Design the eye at the base of a grab's hydraulic cylinder. It turns on the hinge pin of one shell.

- Pin: 45 mm, in two pressed bushes 55 mm outside and 35 mm long. The eye turns about 70 degrees on it.
- Neighbours on the pin: a lever on each side, with 84 mm between their inner faces. The eye must not rub on them.
- Cylinder: its base cap ends in a round neck of 76 mm diameter, square to the cylinder's axis. The neck's face lies 37 mm from the pin's axis.
- Forces along the cylinder: 191 kN thrust, 132 kN pull.
- Grease comes through a G1/8 nipple that can be reached with the cylinder in place.
- Dust and wet grit are everywhere.
- Quantity: 150 a year.

Eighty millimetres of length leaves 2 mm to each lever and keeps the pin's span short. I turn the eye from heavy S355 tube, 80 mm outside, because it has to be welded to the cap. Bored to 55 mm, it has 12.5 mm of wall round the bushes.

The cap needs something flat to stand on. A seat milled 37 mm from the axis is 30 mm wide and still leaves 9.5 mm over the bushes. Thrust goes straight through it, at about 191,000 / (30 x 76) = 84 MPa. Beside the flat the eye curves away under the neck, and that wedge is where the weld goes to take the pull.

The bushes are pressed in from both ends and leave a 10 mm gap in the middle. The nipple's hole comes in there and feeds both, at 61 MPa of bearing pressure under full thrust. It stands 115 degrees round from the cylinder's axis, on the half that faces away from the cap.

The part in CadQuery (millimetres):

```python
"""Base eye."""

from math import cos, radians, sin
import cadquery as cq


def polar(r, angle, at=(0, 0)):
    return at[0] + r * cos(radians(angle)), at[1] + r * sin(radians(angle))


LEAD_IN = 1
MAIN_D = 45
BUSH_WALL = 5
NIPPLE_D = 9.728
NIPPLE_DRILL = 8.8
NIPPLE_DEPTH = 7
EYE_W = 80
BASE_EYE_D = 80
EYE_FLAT = 37
BASE_NIPPLE = 115


def eye_bore(d, length):
    """A bore with a lead-in at each end."""
    z = length / 2
    points = [(0, -z), (d + 2 * LEAD_IN, -z), (d, LEAD_IN - z), (d, z - LEAD_IN), (d + 2 * LEAD_IN, z), (0, z)]
    return (
        cq.Workplane("XZ")
        .polyline([(d / 2, z) for d, z in points])
        .close()
        .revolve(360, (0, 0, 0), (0, 1, 0))
    )


def radial(at, r, angle, z=0):
    """A plane on the rim of an eye, facing outward."""
    return cq.Plane(origin=(*polar(r, angle, at), z), xDir=(0, 0, 1), normal=(*polar(1, angle), 0))


def nipple_hole(at, r, angle):
    """The G1/8 hole of a grease nipple, from the rim of an eye through to its bore."""
    rim = radial(at, r, angle)
    thread = cq.Workplane(rim).circle(NIPPLE_D / 2).extrude(NIPPLE_DEPTH + 1, both=True)
    drill = cq.Workplane(rim).circle(NIPPLE_DRILL / 2).extrude(r - 10, both=True)
    return thread.union(drill)


d = BASE_EYE_D
pin = MAIN_D
length = EYE_W
nipple = BASE_NIPPLE
flat = EYE_FLAT

ring = (
    cq.Workplane("XY")
    .workplane(offset=-length / 2)
    .circle(d / 2)
    .extrude(length)
    .edges("%CIRCLE")
    .chamfer(LEAD_IN)
    .cut(eye_bore(pin + 2 * BUSH_WALL, length))
    .cut(nipple_hole((0, 0), d / 2, nipple))
    .cut(cq.Workplane("YZ").workplane(offset=flat).rect(2 * d, 2 * length).extrude(d))
)

result = ring
```
